Housing for one of two lamps on an underwater vehicle, rated for 300 m in salt water (design pressure 3.6 MPa). 200 a year. Distances run back from the seat of the glass.

- Glass: a disc 38 mm across, 6 mm thick, sealed on the seat.
- Bezel that holds the glass: internal thread M42 x 1, 46 mm outside, reaching back 10.5 mm.
- LED: 15 W on a 21 mm metal disc, with M2.5 screws 8 mm to either side of the centre and a wire notch 10.5 mm below it. Its heat must go into the water.
- Reflector: 27.8 mm across, filling the space from the LED to the glass, about 14 mm.
- Cable fitting: M10 x 1.5 with 18 mm of thread, sealing on a flat face at the back.
- A clamp, 38 mm in bore and 12 mm wide, grips the housing with its middle at 45 mm.

The LED's 15 W decides the form: a solid bar of 6061 with a shallow room at the front. The room is 28 mm across and 16 mm deep. Behind it lies 38 mm of metal that carries heat from the LED to the wet surface.

Water pressure seats the glass, so the bezel only has to hold it on. A face groove 1.6 mm deep squeezes a 2 mm O-ring by 20%. The M42 x 1 thread sits outside it, on the wet side, and the body behind the bezel matches its 46 mm.

The tail steps down to 38 mm for the clamp and ends at 54 mm, just behind it. The M10 port enters 9 mm off centre, in line with the LED's wire notch, so a straight 5 mm hole joins the two and the metal behind the LED's centre stays whole. The port's thread is 21 mm deep. Turning does nearly all of it; the holes are drilled and tapped afterwards.

CAD program (CadQuery, mm):

```python
"""Lamp body."""

import cadquery as cq

LAMP_D, LAMP_TAIL_D, LAMP_L, LAMP_THREAD = 46, 38, 54, 42
LAMP_ROOM_D, LAMP_ROOM = 28, 16
LAMP_GROOVE = (15.5, 18.3, 1.6)  # radii and depth, for an O-ring 31 x 2
STAR_X = 8
STAR_TAP = 6
LAMP_PORT_Y, LAMP_WIRE_Y, LAMP_WIRE_D, LAMP_TAP = -9, -10.5, 5, 21
SIDES = (1, -1)  # port, starboard


def half_section(points):
    """The half section of a round piece, from (diameter, z) corners."""
    return cq.Workplane("XZ").polyline([(d / 2, z) for d, z in points]).close()


def drilled(points, z, way, d, depth):
    """Round holes from z, upward (way 1) or downward (way -1)."""
    return cq.Workplane("XY", origin=(0, 0, z)).pushPoints(points).circle(d / 2).extrude(way * depth)


def tapped(points, z, way, d, pitch, depth):
    """A blind thread, and its core hole 2 pitches further."""
    return drilled(points, z, way, d, depth).union(drilled(points, z, way, d - pitch, depth + 2 * pitch))


def groove(z, width, d_in, d_out):
    """A ring-shaped groove from z upward."""
    return cq.Workplane("XY", origin=(0, 0, z)).circle(d_out / 2).circle(d_in / 2).extrude(width)


LAMP_NOSE = [(LAMP_THREAD - 1.6, 0), (LAMP_THREAD, -0.8), (LAMP_THREAD, -11.5), (LAMP_D, -11.5), (LAMP_D, -24)]
LAMP_TAIL = [(LAMP_TAIL_D, -28), (LAMP_TAIL_D, 1 - LAMP_L), (LAMP_TAIL_D - 2, -LAMP_L)]
LAMP_RELIEF = (-11.5, 2.5, LAMP_THREAD - 1.6)  # z, width, diameter

result = (
    half_section([(0, -LAMP_ROOM), (LAMP_ROOM_D, -LAMP_ROOM), (LAMP_ROOM_D, 0), *LAMP_NOSE, *LAMP_TAIL, (0, -LAMP_L)])
    .revolve(360, (0, 0), (0, 1))
    .cut(groove(*LAMP_RELIEF, LAMP_D))
    .cut(groove(-LAMP_GROOVE[2], LAMP_GROOVE[2], 2 * LAMP_GROOVE[0], 2 * LAMP_GROOVE[1]))
    .cut(tapped([(s * STAR_X, 0) for s in SIDES], -LAMP_ROOM, -1, 2.5, 0.45, STAR_TAP))
    .cut(tapped([(0, LAMP_PORT_Y)], -LAMP_L, 1, 10, 1.5, LAMP_TAP))
    .cut(drilled([(0, LAMP_WIRE_Y)], -LAMP_ROOM, -1, LAMP_WIRE_D, LAMP_L - LAMP_ROOM - LAMP_TAP))
)
```
